- Joins an air gripper to the socket on a robot's tool flange; 100 a year, indoors.
- Datum: the socket's mouth, on the tool axis.
- Socket: bore 14 mm, at least 20 mm deep, in a stem 22 mm across. A 4 mm spring pin crosses it 14 mm inside the mouth, and an M5 set screw presses in 6 mm inside, on the same side.
- Gripper: rear face 28 × 43 mm, 26 mm in front of the mouth, with two M4 threads 25 mm apart, square to the pin. M4 × 12 cap screws go in from behind before the mount enters the socket.
- Load: 3 kg held 60 mm in front of the gripper's rear face; 23 N m about the axis if the gripper jams.

The part is round about one axis, so it is turned from 6061-T6 and anodised black. The screw holes, the pin's hole and one flat follow on the mill.

A shank of 13.96 mm fits the socket for 20 mm. At its mouth the 3 kg load bends it by 3 × 9.81 × 0.086 = 2.5 N m, about 9.5 MPa. The spring pin carries the torque: 23,000 / (4 × 7²) = 117 MPa of mean pressure in its hole, which this alloy bears. The set screw meets a flat 1 mm deep. It takes up play and leaves no burr to jam the shank.

The gripper bolts to a flange 34 mm across and 5 mm thick. Behind it the neck is 17 mm thick, so the 7 mm screw heads clear it by 0.5 mm. The neck is 21 mm long, and a screw of 16 mm with its head can be put in behind the flange.

The model, in OpenSCAD:

```openscad
// Gripper mount.

$fn = 96;

eps = 0.2;

CLEAR_4 = 4.5;

LEAD = 0.5;
SLIP = 0.04;
STEM_L = 34;

SHANK_D = 14;
SHANK_L = 20;
SET_SCREW_Z = 28;
CROSS_PIN_D = 4;
CROSS_PIN_Z = 20;

MOUNT_NECK = 17;
MOUNT_D = 34;
MOUNT_L = 26;
MOUNT_T = 5;
GRIPPER_BOLTS = [[0, -12.5], [0, 12.5]];

MOUNT_OUTSIDE = [
    [SHANK_D / 2 - LEAD, -SHANK_L],
    [(SHANK_D - SLIP) / 2, LEAD - SHANK_L],
    [(SHANK_D - SLIP) / 2, 0],
    [MOUNT_NECK / 2, 0],
    [MOUNT_NECK / 2, MOUNT_L - MOUNT_T],
    [MOUNT_D / 2, MOUNT_L - MOUNT_T],
    [MOUNT_D / 2, MOUNT_L]
];

// A body of revolution about z from its half section (radius, z).
module turned(corners) {
    rotate_extrude()
        polygon(corners);
}

module screws() {
    for (spot = GRIPPER_BOLTS)
        translate([spot[0], spot[1], MOUNT_L - MOUNT_T - eps])
            cylinder(d = CLEAR_4, h = MOUNT_T + 2 * eps);
}

module flat() {
    translate([SHANK_D / 2 - 1, -8, SET_SCREW_Z - STEM_L - 3])
        cube([2, 16, 6]);
}

module cross_pin() {
    translate([0, 0, CROSS_PIN_Z - STEM_L])
        rotate([0, 90, 0])
            cylinder(d = CROSS_PIN_D, h = SHANK_D + 2 * eps, center = true);
}

difference() {
    turned(concat(MOUNT_OUTSIDE, [[0, MOUNT_L], [0, -SHANK_L]]));
    screws();
    flat();
    cross_pin();
}
```
